Job: close the rear of a lift-off control console and give its dock something to latch on. Datum is the middle of the foot plate's top, at the console's rear.

The shell is 303 mm wide inside at the foot and 289 at height 895; its roof is at 897. It has M5 inserts that face the rear, 5 forward of the datum, at heights 70, 450 and 830, at 141, 138 and 135 to each side. The foot plate has M5 threads 20 forward of the rear, at 0 and 100 to each side.

Two pairs of hooks enter from the dock, 78 over their outsides and 14 high, with their tops at heights 275 and 767. Behind this part each has a barb reaching 12 lower than the hook. To let go, they rise 14.

A plug of 20 diameter, on a cable that is pulled out in use, passes at height 55. Four rubber stops press on the rear face. Somebody may tug the latched console with 200 N. 120 a year.

One 3 mm aluminium sheet, bent once, gives both a back and a 28 mm flange that sits on the foot plate. It tapers from 301 to 287 wide, so it slips into the shell with 0.7 mm on each side, and is 895 high.

Each slot is 80 × 34. Its lower edge lies 2 under the resting hook, so the barb catches by 10 mm. The upper edge clears the hook by 4 when it is lifted, and the barb then clears the lower edge by 4 as well.

Evenly shared, a 200 N tug puts 50 N on each hook. With a strip of sheet 80 wide between the side screws, 50 N at 98 mm gives about 41 MPa. If one pair takes it all, as when somebody tugs at the top, that doubles to 82 MPa. This alloy, 5052-H32, is only sure to bear 160 MPa before it yields; a 2 mm sheet would reach 184 MPa, and could stay bent. The third millimetre lies on the front, so the shell's designer is asked to set the inserts 6 forward of the datum instead of 5, and the latch's designer to start the hooks' barbs 1 mm further in, so that they still drop freely past the sheet.

The cable's hole is 50, for a standard snap bush for 3 mm sheet, which keeps the cut edge off the cable and leaves room round the plug. All screws have 5.5 mm holes.

The model, in CadQuery:

```python
"""Console back."""

import math
import cadquery as cq

BOTH = (1, -1)
CLEAR = {3: 3.4, 4: 4.5, 5: 5.5, 6: 6.6, 8: 9}  # ISO 273 clearance holes
SHEET = 3  # 2 could stay bent when one pair of hooks takes the whole tug
PLATE = 3
WALL = 4  # formed and rotationally moulded shells


def tan(angle):
    return math.tan(math.radians(angle))


SHELF_Z, TOP_Z = 443, 974  # two plates in the dock that set the hooks' heights; like CONSOLE_Z, measured from the floor
TOP_FACE = TOP_Z + PLATE
RIM_HOLE = 21
SHELL_ROWS = (SHELF_Z + RIM_HOLE, TOP_FACE - RIM_HOLE)
LATCH_W = 80
LATCH_LIFT = 14
HOOK_H = 14
LATCH_SLOT = (LATCH_W, HOOK_H + LATCH_LIFT + 6)
SLOT_DROP = HOOK_H + 2  # from the top of a resting hook to the edge that the barbs fall behind
DOCK_SOCKET_Z = 244
CONSOLE_Z, CONSOLE_DEEP, CONSOLE_HALF = 189, 308, 151
CONSOLE_BOW = 490
CONSOLE_FLARE = 0.45
CONSOLE_DRAFT = 1
CONSOLE_EDGE = 8
CONSOLE_SAG = CONSOLE_BOW - math.sqrt(CONSOLE_BOW ** 2 - CONSOLE_HALF ** 2)
BACK_SET = 3
BACK_H = 895
BACK_RIM = 28
BACK_SCREW = (100, 20)
BLOCK = (20, 25, 25)
BLOCK_ROWS = (70, 450, 830)
CABLE_HOLE = 50


def console_half(y, z):
    """Half the console's width at a place of its side."""
    return CONSOLE_HALF + (y + CONSOLE_DEEP - CONSOLE_SAG) * tan(CONSOLE_DRAFT) - z * tan(CONSOLE_FLARE)


def block_x(z):
    """How far from the middle a block sits that is glued to the console's side."""
    return console_half(-BACK_SET - SHEET - BLOCK[2], z) - WALL - BLOCK[0] / 2 - 0.01


BACK_SCREWS = [(s * block_x(z), z) for s in BOTH for z in BLOCK_ROWS]
BACK_FOOT_SCREWS = [(s * BACK_SCREW[0], -BACK_SCREW[1]) for s in (-1, 0, 1)]

low, high = (console_half(-BACK_SET - BACK_RIM, z) - WALL - 0.7 for z in (0, BACK_H))
plane = cq.Plane.XZ(origin=(0, -BACK_SET, 0))

# bent sheet with an inside radius of SHEET
back = (
    cq.Workplane("YZ")
    .moveTo(-BACK_SET - BACK_RIM, 0)
    .lineTo(-BACK_SET - 2 * SHEET, 0)
    .tangentArcPoint((-BACK_SET, 2 * SHEET), relative=False)
    .lineTo(-BACK_SET, BACK_H)
    .lineTo(-BACK_SET - SHEET, BACK_H)
    .lineTo(-BACK_SET - SHEET, 2 * SHEET)
    .tangentArcPoint((-BACK_SET - 2 * SHEET, SHEET), relative=False)
    .lineTo(-BACK_SET - BACK_RIM, SHEET)
    .close()
    .extrude(low, both=True)
)

outline = (
    cq.Workplane(plane)
    .polyline([(-low, 0), (low, 0), (low, BACK_RIM), (high, BACK_H), (-high, BACK_H), (-low, BACK_RIM)])
    .close()
    .extrude(BACK_RIM)
    .edges("|Y")
    .edges(">Z")
    .fillet(CONSOLE_EDGE)
)
back = back.intersect(outline)

# the latch's barbs fall behind the lower edge of each slot
slots = (
    cq.Workplane(plane)
    .pushPoints([(0, z - SLOT_DROP + LATCH_SLOT[1] / 2 - CONSOLE_Z) for z in SHELL_ROWS])
    .box(*LATCH_SLOT, 4 * SHEET)
    .edges("|Y")
    .fillet(1)
)
back = back.cut(slots)

# the control cable and its plug
cable_hole = (
    cq.Workplane(plane)
    .center(0, DOCK_SOCKET_Z - CONSOLE_Z)
    .circle(CABLE_HOLE / 2)
    .extrude(2 * SHEET, both=True)
)
back = back.cut(cable_hole)

screw_holes = cq.Workplane(plane).pushPoints(BACK_SCREWS).circle(CLEAR[5] / 2).extrude(2 * SHEET, both=True)
foot_holes = cq.Workplane("XY").pushPoints(BACK_FOOT_SCREWS).circle(CLEAR[5] / 2).extrude(2 * SHEET, both=True)
back = back.cut(screw_holes).cut(foot_holes)

result = back
```
